- Task: back plate for the control gear in one bay of a switch cabinet.
- Datum: the plate's centre, seen from the front (x right, z up).
- Bay: 768 mm wide and 1,748 mm high inside.
- Behind: two level rails, 30 mm high, centred at z = ±785 mm, are welded to the plate and hold it 20 mm off the cabinet's back.
- Three inverters, M5 screws at x = -20, 80, 180 and z = -452, -240 mm.
- Three top-hat rails, M5 screws at x = -265, 205 for z = 604 and 159; at x = -265, -125 for z = -346 mm.
- Rails and glued-on wiring ducts reach x = ±325 mm.
- Screws: M5, 12 mm long, put in from the front.
- Gear: about 18 kg. The top-hat rails must be earthed through the plate.
- 3 a year.

Earthing chooses the material. Paint would have to be scraped off under every screw, so I use galvanised DX51D and leave it bare.

The plate is 680 x 1,600 mm. It holds the rails and ducts with 15 mm to spare at either side, and its top and bottom edges are flush with the two rails behind it.

Nobody can hold a nut behind a fixed plate, so all twelve holes are tapped M5. That sets the thickness: 6 mm gives more than one diameter of thread, while 18 kg alone would need less. The 12 mm screws stick out behind by 5 mm at most, well within the 20 mm gap.

The laser cuts the outline, and the holes are drilled and tapped. No edge is folded.

CAD program (OpenSCAD, mm):

```openscad
// Control plate, drawn lying on its back: the brief's z is y here, and the front is the face at z = 6.

$fn = 96;

CABINET_Y = 160;
BAY = 800;
CABINET_TOP = 2020;
SHEET_T = 2;
SKID = [150, 80, 6];
PLINTH = [60, 120, 3];
CABINET_Z = SKID[0] + PLINTH[1] + SHEET_T;
CABINET_H = CABINET_TOP - CABINET_Z;
MOUNTING_PLATE = [680, 1600, 6];
RAIL_SCREW_END = 60;
ROW_Y = 530;
ROW_L = 590;
SHORT_ROW_L = 260;
ROWS_Z = [1750, 1305, 800];
INVERTER = [73, 200, 165];
INVERTER_PITCH = 100;
INVERTER_EAR = 12;
DUCT_Y = 640;
SIDES = [-1, 1];
eps = 0.01;

BAYS_Y = [CABINET_Y + BAY / 2, CABINET_Y + 1.5 * BAY];
CABINET_MID_Z = CABINET_Z + CABINET_H / 2;
INVERTERS_Y = [for (k = [-1, 0, 1]) DUCT_Y + k * INVERTER_PITCH];
INVERTER_SCREWS = [for (side = SIDES) [0, side * (INVERTER[1] + INVERTER_EAR) / 2]];
SHORT_ROW_Y = ROW_Y + (SHORT_ROW_L - ROW_L) / 2;
ROWS_Y = [ROW_Y, ROW_Y, SHORT_ROW_Y];
ROWS_L = [ROW_L, ROW_L, SHORT_ROW_L];
RAIL_SCREWS = [
    for (i = [0 : 2])
        for (side = SIDES)
            [ROWS_Y[i] + side * (ROWS_L[i] / 2 - RAIL_SCREW_END), ROWS_Z[i]]
];
bay = 0;
thread_d = 5;
screws = concat(
    [for (y = INVERTERS_Y) for (p = INVERTER_SCREWS) [y, ROWS_Z[2] + p[1]]],
    RAIL_SCREWS
);

module bores(d, z0, z1, points = [[0, 0]]) {
    for (p = points)
        translate([p[0], p[1], min(z0, z1)])
            cylinder(d = d, h = abs(z1 - z0));
}

// A rectangle round the origin, from z = 0 up.
module plate(size, hole = 0, holes = []) {
    difference() {
        translate([-size[0] / 2, -size[1] / 2, 0])
            cube(size);
        bores(hole, -eps, size[2] + eps, holes);
    }
}

plate(MOUNTING_PLATE, thread_d, [for (s = screws) [s[0] - BAYS_Y[bay], s[1] - CABINET_MID_Z]]);
```
